- The front support of an 80 g robot mouse: it rolls when the mouse runs straight and is dragged sideways in every turn.
- Turns on a fixed 1.2 mm steel wire, which lies level, 4.5 mm above the floor.
- Datum: the middle of that wire. On its line the two side walls stand 11.5 mm apart. They lean, and their inner planes pass 4.87 mm from the datum. The roof board's edge passes 5.15 mm from it.
- Load: 0.15 N in use, 70 mm ahead of the driven wheels. The motors have little torque to spare for skidding it, so each gram counts.
- Worst case: about 200 N rearward when it hits a wall.
- Hard, smooth indoor floors; some dust.
- 10,000 a year.

Weight decides the material. The wire's height fixes a 9 mm ball, about 370 mm³. That is 1.0 g in aluminium and 2.9 g in steel, and the extra would have to be skidded round in every turn. So it is 6061-T6, turned from bar, polished and nickel plated for a smooth, hard face on the floor.

The bore is 1.3 mm, a stock drill size, with 0.1 mm of play on the wire. Small flats at its mouths, 1.8 mm across, leave a bore 8.8 mm long. In a bump the wire bows away from the middle of the bore and bears at the two mouths, with 100 N on each. 6061-T6 yields under a pin at some 390 MPa, so this takes up 100 / (1.2 x 390) = 0.2 mm of bore: a hard bump may dent the mouths that far in. The ball still turns on the rest of its bore.

A sphere needs no other shape to fit between its neighbours: at the middle of the wire it is 0.37 mm inside the planes of the leaning walls and 0.65 mm from the roof board's edge. Nothing holds it at the middle, so in a turn it slides about half a millimetre along the wire and rubs on a wall. It does so lightly, as the floor's drag on it is less than its load of 0.15 N.

CAD program (CadQuery, mm):

```python
"""Nose ball."""

from math import sqrt
import cadquery as cq

BALL_D, BALL_MOUTH = 9, 1.8
BALL_BORE = 1.3
BALL_END = sqrt(BALL_D**2 - BALL_MOUTH**2) / 2

result = (
    cq.Workplane("XY")
    .sphere(BALL_D / 2)
    .intersect(cq.Workplane("XY").box(2 * BALL_D, 2 * BALL_D, 2 * BALL_END))
    .cut(cq.Workplane("XY").circle(BALL_BORE / 2).extrude(BALL_D, both=True))
)
```
